- Guards cables and an air hose where they pass down through a robot's swing joint, and keeps the joint's oil in.
- Datum: the flat face on top of the turning frame. The part hangs from it, in a 68.2 mm bore.
- Three M4 threads on a 78 mm circle; the machined face is 90 mm across.
- Below, it passes through a reducer with a 72 mm bore.
- A lip seal, 68 × 90 × 10, sits in the fixed base from 128 to 138 mm below the datum. The base's deck ends at 146 mm.
- Inside: a 30 mm cable trunk and a 12 mm hose, which twist by half a turn each way. Plastic edge guards for a 60 mm bore, with lips 66 mm across, push into both ends.
- Turns at up to 175°/s against the seal.
- 1,500 pieces a year.

Cables want the widest possible bore, while the seal and the reducer limit the outside. A 68 mm tube with a 60 mm bore has a 4 mm wall and leaves 2 mm all round in the reducer. It carries almost no load, so aluminium is strong enough.

The seal's lip would wear plain aluminium. The sleeve is therefore hard anodised; the lip rubs at only 3.05 rad/s × 34 mm = 0.1 m/s.

It is turned from 6061 tube, which saves boring out a solid bar. An 88 mm flange, 5 mm thick, takes the three screws. The tube ends 144 mm below the flange's seat, 6 mm past the seal and still inside the deck. The sleeve is pushed in from above, and a plain lower edge could cut the seal's lip: a 0.5 mm chamfer would leave the end 67 mm across, where a 68 mm shaft needs a lead-in from about 64 mm. The end is therefore tapered to 64 mm at 20°, which takes 5.5 mm of length and stops 0.5 mm short of the seal. A rim 1.5 mm wide is left for the lower edge guard to sit on. That guard, with its 66 mm lip, goes in from below, after the sleeve has passed the seal and before the base's bottom plate goes on.

CAD program (OpenSCAD, mm):

```openscad
// Cable sleeve. Z points up; the datum, the face on top of the frame, is at z = 232 (TABLE_TOP).

$fn = 192;

LEAD_IN = 0.5;
CLEAR_M4 = 4.5;  // ISO 273, medium
eps = 0.01;

DECK_UNDER = 86;
SLEEVE_D = 68;
BORE_D = 60;
FLANGE_D = 88;
FLANGE_H = 5;
TABLE_TOP = 232;
SCREW_PCD = 78;

// The lower end is tapered, so that it opens the seal's lip without cutting it
ENTRY_D = 64;
ENTRY_ANGLE = 20;
SLEEVE_END = DECK_UNDER + 2;
ENTRY_H = (SLEEVE_D - ENTRY_D) / 2 / tan(ENTRY_ANGLE);

SLEEVE_TOP = TABLE_TOP + FLANGE_H;

module sleeve_body() {
    rotate_extrude()
        polygon([
            // outside, from the lower end up
            [ENTRY_D / 2, SLEEVE_END],
            [SLEEVE_D / 2, SLEEVE_END + ENTRY_H],
            [SLEEVE_D / 2, TABLE_TOP],
            [FLANGE_D / 2 - LEAD_IN, TABLE_TOP],
            [FLANGE_D / 2, TABLE_TOP + LEAD_IN],
            [FLANGE_D / 2, SLEEVE_TOP - LEAD_IN],
            [FLANGE_D / 2 - LEAD_IN, SLEEVE_TOP],
            // bore, from the top down
            [BORE_D / 2 + LEAD_IN, SLEEVE_TOP],
            [BORE_D / 2, SLEEVE_TOP - LEAD_IN],
            [BORE_D / 2, SLEEVE_END + LEAD_IN],
            [BORE_D / 2 + LEAD_IN, SLEEVE_END]
        ]);
}

module screw_holes() {
    for (angle = [30, 150, 270])
        rotate([0, 0, angle])
            translate([SCREW_PCD / 2, 0, TABLE_TOP - 1])
                cylinder(d = CLEAR_M4, h = FLANGE_H + 1 + eps);
}

difference() {
    sleeve_body();
    screw_holes();
}
```
